This arm carries the filament reel above a desktop printer. It stands on the top bar, a level 20 x 20 profile with an M4 nut slot along the middle of its upper face. Datum is the bar's left end and upper face. Bolt heads are sunk into the slot 10 and 30 mm from that end, in 9.5 mm holes, so slot nuts can't sit there.

The reel turns on a plastic tube that points to the rear. Its axis must lie 21 mm left of the bar's end and 115 mm above the bar. The tube's end is 24 mm across with a flat 11.2 mm from the axis. A 36 mm collar bears on the rear of your part, and a nut 30 mm across clamps from the front; it closes on 1.7 mm or more. The tube must not turn.

The reel weighs up to 12 N, centred 65 mm behind the collar's seat. Yearly need: 3,000.

The tube's axis lies outside the bar's end, while the foot has to stand on the bar. So the web leans 26 degrees to the left, with the hole 128 mm up its length. It is laser-cut from 2 mm S355, folded and powder-coated.

Two M4 screws hold the foot, 20.5 and 44 mm from the bar's end: the first nut sits between the two sunk bolts, the second beyond them.

The reel hangs behind the web and bends it about its thin side. Both long edges are therefore folded forward by 9 mm, away from the reel. They start above the foot's own bend. The flat strip below them is the weakest section. It narrows to 33 mm where they begin: 12 x 66 / (33 x 2² / 6) = 36 MPa, a tenth of the steel's yield strength.

The web is 38 mm wide. Less 3.6 mm for each bend, that leaves 30.8 mm of flat for the 30 mm nut. The hole is D-shaped, 24.4 mm across with its flat 11.4 mm from the centre, which gives the tube 0.2 mm of play on each side in the bare steel. Powder adds 0.06 to 0.1 mm to each wall and can use up all of a play of 0.1 mm. Of 0.2 mm it leaves at least 0.1, so the tube slips into the coated arm but can't turn.

CAD program (CadQuery, mm):

```python
"""Spool arm. The origin lies on the bar's upper face, at its rear edge, 35 mm right of its left end. ARM_FOOT_X and ARM_SCREWS count from the bar's middle, 165 mm from that end. The web leans to the left; both its edges are folded forward."""

import math
import cadquery as cq

SIDES = (-1, 1)
CLEAR = {2: 2.4, 3: 3.4, 4: 4.5, 5: 5.5}
THIN, LIGHT, MEDIUM, PLATE, HEAVY = 1.2, 1.5, 2, 2.5, 3
BEND_R = {THIN: 1.2, LIGHT: 1.5, MEDIUM: 1.6, PLATE: 2, HEAVY: 2.5}
MODULE = 20
HALF = MODULE / 2
ARM_FOOT_X, ARM_W, ARM_LEAN, ARM_L, ARM_FLANGE, ARM_SCREWS = -130, 38, 26, 128, 9, (-144.5, -121)
TUBE_THREAD = 24
TUBE_FLAT = 11.2
TUBE_PLAY = 0.2  # on each side in the bare steel; powder takes up to 0.1 of it


def setback(t):
    """From the line where two outer faces of a sheet would meet to where the bend between them begins."""
    return BEND_R[t] + t


def bend(plane, length, t):
    """The bend between two panels whose outer faces would meet at the plane's origin, and that run off along its x and y."""
    r = setback(t)
    outer, inner = (r - radius * math.sqrt(0.5) for radius in (r, BEND_R[t]))
    return (
        cq.Workplane(plane)
        .moveTo(r, 0)
        .threePointArc((outer, outer), (0, r))
        .lineTo(t, r)
        .threePointArc((inner, inner), (r, t))
        .close()
        .extrude(length)
    )


t, r, lean = MEDIUM, setback(MEDIUM), math.radians(ARM_LEAN)
along = cq.Vector(-math.sin(lean), 0, math.cos(lean))
across = cq.Vector(math.cos(lean), 0, math.sin(lean))
end, x0, x1 = ARM_L + 20, -21, 17
starts = {-1: 22, 1: 8}


def web(u, v):
    point = across * u + along * v
    return point.x, point.z


foot = (
    cq.Workplane("XY")
    .polyline([(x0, -r), (x0, -MODULE), (x1, -MODULE), (x1, -r)])
    .close()
    .extrude(t)
    .edges("|Z and <Y")
    .fillet(2)
    .pushPoints([(x - ARM_FOOT_X, -HALF) for x in ARM_SCREWS])
    .circle(CLEAR[4] / 2)
    .cutBlind(t)
)
foot_bend = bend(cq.Plane(origin=(x1, 0, 0), xDir=(0, -1, 0), normal=(-1, 0, 0)), x1 - x0, t)

u = ARM_W / 2 - r
hole_r, flat = TUBE_THREAD / 2 + TUBE_PLAY, TUBE_FLAT + TUBE_PLAY
half_flat = math.sqrt(hole_r**2 - flat**2)
panel = (
    cq.Workplane("XZ")
    .polyline([
        (x0, r), (x1, r), (x1, r + 2), web(u, starts[1] - 2),
        web(u, end), web(-u, end), web(-u, starts[-1] - 2), (x0, r + 2),
    ])
    .close()
    .extrude(t)
    # keeps the tube from turning
    .center(*web(0, ARM_L))
    .moveTo(-half_flat, flat)
    .threePointArc((0, -hole_r), (half_flat, flat))
    .close()
    .cutBlind(t)
)

arm = foot.union(foot_bend).union(panel)
for s in SIDES:
    edge = across * (s * ARM_W / 2)
    corner = cq.Plane(origin=edge + along * starts[s], xDir=across * -s, normal=along * s)
    arm = arm.union(bend(corner, s * (end - starts[s]), t))
    profile = (
        cq.Sketch()
        .polygon([(starts[s], r), (end, r), (end, ARM_FLANGE), (starts[s], ARM_FLANGE), (starts[s], r)])
        .vertices(">Y")
        .fillet(2)
    )
    flange = (
        cq.Workplane(cq.Plane(origin=edge, xDir=along, normal=across))
        .placeSketch(profile)
        .extrude(-s * t)
    )
    arm = arm.union(flange)

result = arm
```
